In a plate clamp, each of two screws pushes a jaw upward through a stack of disc springs. This block passes the force from the springs to the jaw. Datum: the screw's axis, y toward the jaw, z up from the jaw's load-bearing step.

- Jaw: its face is at y 22, with a recess to y 25 below z 0. The recess's top edge, facing down, is the step. Screws can come through the jaw from behind at z −7 and −20.
- Screw: M12 up to z −24, then a 7.95 mm spigot that runs up past z 0, where a clip 12 mm across holds it.
- On the screw's shoulder: a washer 14 × 1.2, then springs 18 across and 5.8 high.
- At the widest opening a nut, 23 across, reaches z −27. The block must land on it as the end stop.
- A wheel passes at z +4.
- Load: 1,920 N. 600 a year.

The force enters on the screw's axis and leaves through a step only 3 mm deep. Over the block's 26 mm width that is 1,920 / 78 = 25 MPa. The top spring also bears on the block with its hard edge, so I take C45 steel, milled and blackened.

The step lies 23.5 mm behind the axis, which gives a tilting moment of 45 N m. Two M6 screws from behind hold the block to the jaw. The lower one, 20 mm under the step, takes most of it, about 2 kN.

An 8 mm reamed bore guides the spigot over 17 mm. Below it a 20.5 mm counterbore, 10 mm deep, houses springs and washer and gives the springs room to spread as they flatten.

The block is 27 mm high, so its underside meets the nut at the widest opening. Its top is level with the step, where the spigot's clip rests and pulls the jaw down when the clamp opens.

The part in CadQuery (millimetres):

```python
"""Thrust block. x and y run from the screw's axis; the jaw's step, the brief's z 0, lies at z -120 here."""

import cadquery as cq

SPARE = 4  # the clamp opens so much further, for plate that is rolled over size
PITCH = {3: 0.5, 4: 0.7, 5: 0.8, 6: 1, 8: 1.25, 10: 1.5, 12: 1.75, 14: 2}
BODY_FRONT = 117
NUT_SEAT = -155
SCREW_Y = 95
WEB_BACK = 131
NUT_TOP = NUT_SEAT + 4
BLOCK_TOP = -120
SPRING_SEAT = -137
BLOCK_FOOT = NUT_TOP + SPARE
SPIGOT_D = 8

BLOCK_SCREWS = [(z, 0) for z in (-127, -140)]


def tap(places, d, depth):
    """Blind threads; the core hole goes two pitches further."""
    return places.cboreHole(round(d - PITCH[d] + 0.01, 1), d, depth, depth + 2 * PITCH[d])


block = (
    cq.Workplane("XY", origin=(-13, -13, BLOCK_FOOT))
    .box(26, BODY_FRONT + 3 - SCREW_Y + 13, BLOCK_TOP - BLOCK_FOOT, centered=False)
    .copyWorkplane(cq.Workplane("XY", origin=(0, 0, BLOCK_TOP)))
    .hole(SPIGOT_D, BLOCK_TOP - SPRING_SEAT)
    .copyWorkplane(cq.Workplane("XY", origin=(0, 0, SPRING_SEAT)))
    .hole(20.5, SPRING_SEAT - BLOCK_FOOT)
)
block = tap(
    block.copyWorkplane(cq.Workplane("ZX", origin=(0, WEB_BACK - 11 - SCREW_Y, 0))).pushPoints(BLOCK_SCREWS),
    6,
    10.5,
)

result = block
```
